Design the latch that keeps a cable arm's clip in its rail seat. 200,000 a year, two per arm.

It lies on the clip's flat web. x runs back from the clip's tip; z = 0 is the web's face. The rail's catching edge is at x = 14, on the +z side. The clip has a window from x = 5 to 35, 16.4 mm wide, into which the latch may sink. Two 2.5 mm rivets hold you at x = 30, y = ±10.9. The clip's 4 mm hinge pin runs across at x = 46, z = 4.8 and is free for you to use.

A plastic button with two 2.4 mm pegs, at x = 13 and 19, is staked on top. Pressing it must free the clip with less than 30 N. Unpressed, the latch must snap in by itself when the clip is pushed home, and hold a 100 N pull. Air at 60 °C passes over it.

A snap-in latch that a finger can release wants a thin, hard strip: 301 stainless, 0.5 mm, from a progressive die.

Two riveted ears hold it. Between them a tongue 8.8 mm wide runs forward from x = 34, so the bending length lies beside the rivets rather than ahead of them. Its cross head, 15 mm wide, carries two barbs that slope up at 16° and end square. The slope rides under the catching edge on the way in; the square ends are to hold. The barbs are 4.4 mm long, which ends them at x = 13.8, so they snap up with 0.2 mm to spare before the edge at x = 14 when the clip is home. Barbs of 5 mm reach back to x = 14.4, 0.4 mm past the edge, and stay under it.

At 100 N the barbs see 100/(2 × 2.3 × 0.5) = 43 MPa of thrust. It acts about 1.2 mm above their roots and bends them there: 50 × 1.2/(2.3 × 0.5²/6) = 630 MPa, so about 670 MPa in all, which hard 301 bears.

Sinking the barbs 1.7 mm, pressed at x = 19, should take about 18 N and bend the root to about 740 MPa, which hard 301 bears. The force is still to be tested. So is the hold at 100 N, since the pull acts above the tongue and draws the barbs down.

The tail climbs to the hinge pin and ends in two curls round it, 4.2 mm inside, so that a pull has a path beside the rivets.

The model, in CadQuery:

```python
"""Rail latch spring. Its tail ends in two curls round the hinge pin."""

from math import asin, atan2, cos, degrees, hypot, radians, sin, tan
import cadquery as cq

SHEET = 1.2
PLAY = 0.2
PIN_D = 4
PIVOT_HOLE = PIN_D + PLAY
PIN_BACK = 6  # from the web's outer face to a hinge pin
CLIP_PIN_X = 46
RIVET_HOLE = 2.6
LATCH_RIVETS = [(30, 10.9), (30, -10.9)]
SPRING, SPRING_BEND = 0.5, 2
LATCH_X = 25.5
LATCH_ROOT = 34
LATCH_W = 27.4
EAR_GAP = 16
ROOT_R = 1.7
TONGUE_X, TONGUE_W, HEAD_L, HEAD_W = 6, 8.8, 2.5, 15
BARB_W, BARB_L, BARB_RISE = 2.3, 4.4, 16  # the barbs end at x = 13.8, just short of the catching edge at x = 14
CLIMB_X, CURL_Y, CURL_W, CURL_WRAP = 37, 4.8, 7.2, 250
PEG_X = (13, 19)
PEG_D = 2.4


def polar(r, angle, about=(0, 0)):
    return about[0] + r * cos(radians(angle)), about[1] + r * sin(radians(angle))


def bent(points, t, r, y):
    """Section at y of a strip along these points of its middle line, bent up with inside radius r."""
    (x0, z0), (x1, z1), end = points
    angle = degrees(atan2(end[1] - z1, end[0] - x1))
    centre = (x1 - (r + t / 2) * tan(radians(angle / 2)), z1 + r + t / 2)
    return (
        cq.Workplane("XZ", origin=(0, y, 0))
        .moveTo(x0, z0 - t / 2)
        .lineTo(centre[0], z0 - t / 2)
        .threePointArc(polar(r + t, angle / 2 - 90, centre), polar(r + t, angle - 90, centre))
        .lineTo(*polar(t / 2, angle - 90, end))
        .lineTo(*polar(t / 2, angle + 90, end))
        .lineTo(*polar(r, angle - 90, centre))
        .threePointArc(polar(r, angle / 2 - 90, centre), (centre[0], z0 + t / 2))
        .lineTo(x0, z0 + t / 2)
        .close()
    )


CLIP_PIN_Z = PIN_BACK - SHEET
BARB_X, BARB_Y = TONGUE_X + HEAD_L, (HEAD_W - BARB_W) / 2
BARB_LINE = [(BARB_X - 0.5, SPRING / 2), (BARB_X + 1, SPRING / 2), polar(BARB_L, BARB_RISE, (BARB_X + 1, SPRING / 2))]


def latch_plate(end):
    """The flat of a latch spring: two riveted ears, and between them the tongue with its cross head."""
    ears = (
        cq.Workplane("XY", origin=(LATCH_X, 0, 0))
        .box(end - LATCH_X, LATCH_W, SPRING, centered=(False, True, False))
        .edges("|Z")
        .fillet(2)
    )
    slots = (
        cq.Workplane("XY")
        .pushPoints([(LATCH_ROOT / 2, y * (EAR_GAP + TONGUE_W) / 4) for y in (1, -1)])
        .rect(LATCH_ROOT, (EAR_GAP - TONGUE_W) / 2)
        .extrude(SPRING)
        .edges("|Z")
        .fillet(ROOT_R)
    )
    tongue = cq.Workplane("XY", origin=(TONGUE_X, 0, 0)).box(
        end - TONGUE_X, TONGUE_W, SPRING, centered=(False, True, False)
    )
    head = (
        cq.Workplane("XY", origin=(TONGUE_X, 0, 0))
        .box(HEAD_L, HEAD_W, SPRING, centered=(False, True, False))
        .edges("|Z and <X")
        .fillet(1.5)
    )
    rivets = cq.Workplane("XY").pushPoints(LATCH_RIVETS).circle(RIVET_HOLE / 2).extrude(SPRING)
    pegs = cq.Workplane("XY").pushPoints([(x, 0) for x in PEG_X]).circle(PEG_D / 2 + 0.05).extrude(SPRING)
    return ears.cut(slots).union(tongue).union(head).cut(rivets).cut(pegs)


def latch(end):
    part = latch_plate(end)
    for y in (BARB_Y, -BARB_Y):
        part = part.union(bent(BARB_LINE, SPRING, SPRING_BEND, y).extrude(BARB_W / 2, both=True))
    return part


CURL_R = (PIVOT_HOLE + SPRING) / 2
CLIMB_FROM, CURL_AT = (CLIMB_X + 1, SPRING / 2), (CLIP_PIN_X, CLIP_PIN_Z)
CLIMB_RUN = (CURL_AT[0] - CLIMB_FROM[0], CURL_AT[1] - CLIMB_FROM[1])
CLIMB = degrees(atan2(CLIMB_RUN[1], CLIMB_RUN[0]) - asin(CURL_R / hypot(*CLIMB_RUN)))
CLIMB_LINE = [(CLIMB_X - 0.5, SPRING / 2), CLIMB_FROM, polar(CURL_R, CLIMB - 90, CURL_AT)]


def curl(y):
    """One strip of the tail, climbing to the hinge pin and wrapped round it."""
    inner, outer = CURL_R - SPRING / 2, CURL_R + SPRING / 2
    start, middle, end = CLIMB - 90, CLIMB - 90 + CURL_WRAP / 2, CLIMB - 90 + CURL_WRAP
    wrap = (
        cq.Workplane("XZ", origin=(0, y, 0))
        .moveTo(*polar(outer, start, CURL_AT))
        .threePointArc(polar(outer, middle, CURL_AT), polar(outer, end, CURL_AT))
        .lineTo(*polar(inner, end, CURL_AT))
        .threePointArc(polar(inner, middle, CURL_AT), polar(inner, start, CURL_AT))
        .close()
        .extrude(CURL_W / 2, both=True)
    )
    return bent(CLIMB_LINE, SPRING, SPRING_BEND, y).extrude(CURL_W / 2, both=True).union(wrap)


result = latch(CLIMB_X).union(curl(CURL_Y)).union(curl(-CURL_Y))
```
